- Frame of a shear that cuts four solder ribbons at once in a solar cell stringer. 200 a year.
- Datum: the ribbons' level, 228 mm above a 20 mm steel deck, and the middle of the four ribbons.
- The lower blade is 192 mm wide and 24 mm thick; its underside is at -16 mm. The upper blade's body stands at 27 to 57 mm when open and moves down 15 mm, with a lock nut on top.
- Both blades sit on two hardened pillars, 8 mm across and 120 mm long, 88 mm either side of the middle. The blades pass each other with a gap of 0.03 mm.
- An air cylinder stands on top and pushes down with 295 N. Its nose has an M22x1.5 thread, 20 mm long.
- Room: 250 mm between two linear drives. Along the ribbons, a comb stands 29 mm before the cut and a gripper 32 mm after it. The gripper's lift slide begins 17 mm after the cut, from 120 mm beside the middle outward, on either side.
- The deck is free for screws from below.
- Ribbons arrive wet with flux in isopropanol.

A blade gap of 0.03 mm depends on two parallel pillars, so one solid piece holds them at both ends. The portal is milled from 30 mm 6061-T6 plate and anodised. The pillars' holes are gun-drilled and reamed in line, down through the top beam and 18 mm into the beam under the lower blade. They are 7.98 mm wide and grip the 8 mm pillars.

The tool window is 206 mm wide, 7 mm more than the blades on each side, and 81 mm high for both blades, the stroke and the lock nut.

The top beam is 30 mm high and tapped M22x1.5 for the cylinder. At that hole only 8 mm of its width remains, and 295 N bends it with 295 x 206/4/(8 x 30²/6) = 13 N/mm².

A lower window removes 170 x 169 x 30 mm, or 2.3 kg, and leaves legs 35 mm wide. Each leg has an M8 thread in its foot for a screw through the deck. The portal is 240 mm wide, which leaves 5 mm to each drive. Its thickness leaves 17 - 15 = 2 mm to the gripper's lift slide.

Without its three tapped holes the portal would hold neither cylinder nor deck screws. M22x1.5 goes right through the middle of the top beam, and M8 goes 18 mm deep into each foot, 103 mm from the middle. The program draws them as core holes for tapping, 20.5 and 6.8 mm wide.

CAD program (CadQuery, mm):

```python
"""Ribbon portal. Its three threads are drawn as core holes."""

import cadquery as cq

BOTH = (1, -1)
LINE_Z = 1035
JAW_Z, JAW_OPEN = LINE_Z + 6, 4  # the gripper's lower jaw, and the gap above it
RIBBON_Z = JAW_Z + JAW_OPEN / 2
WAIST = (765, 795)
DECK_T = 20
DECK_Z = WAIST[1] + DECK_T
N7 = -0.02
PORTAL_T, PORTAL_WIDTH, PORTAL_TOP, PORTAL_WINDOW, PORTAL_SILL = 30, 240, 95, (-16, 65), 14
TOOL_WIDTH = 192
PILLAR_Y = 88
PILLAR_D = 8
PILLAR_LENGTH = 120
PILLAR_SEAT = PILLAR_D + N7
NOSE_CORE = 20.5  # for the cylinder's M22x1.5
FOOT_Y, FOOT_CORE, FOOT_DEPTH = 103, 6.8, 20.5  # for M8, 18 deep, and two pitches more for the tap


def plate(width, span):
    """An upright plate of the portal's thickness, from the low to the high end of the span."""
    low, high = span
    return (
        cq.Workplane("YZ")
        .center(0, (low + high) / 2)
        .rect(width, high - low)
        .extrude(PORTAL_T / 2, both=True)
    )


def portal(height):
    body = plate(PORTAL_WIDTH, (-height, PORTAL_TOP)).edges("|X and >Z").fillet(5)
    window = plate(TOOL_WIDTH + 14, PORTAL_WINDOW).edges("|X").fillet(6.5)
    opening = plate(PORTAL_WIDTH - 70, (PORTAL_SILL - height, -45)).edges("|X").fillet(12)
    seats = (
        cq.Workplane("XY", origin=(0, 0, PORTAL_TOP))
        .pushPoints([(0, s * PILLAR_Y) for s in BOTH])
        .circle(PILLAR_SEAT / 2)
        .extrude(-(PILLAR_LENGTH + 9))
    )
    nose = (
        cq.Workplane("XY", origin=(0, 0, PORTAL_TOP))
        .circle(NOSE_CORE / 2)
        .extrude(PORTAL_WINDOW[1] - PORTAL_TOP)
    )
    feet = (
        cq.Workplane("XY", origin=(0, 0, -height))
        .pushPoints([(0, s * FOOT_Y) for s in BOTH])
        .circle(FOOT_CORE / 2)
        .extrude(FOOT_DEPTH)
    )
    return body.cut(window).cut(opening).cut(seats).cut(nose).cut(feet)


result = portal(RIBBON_Z - DECK_Z)
```
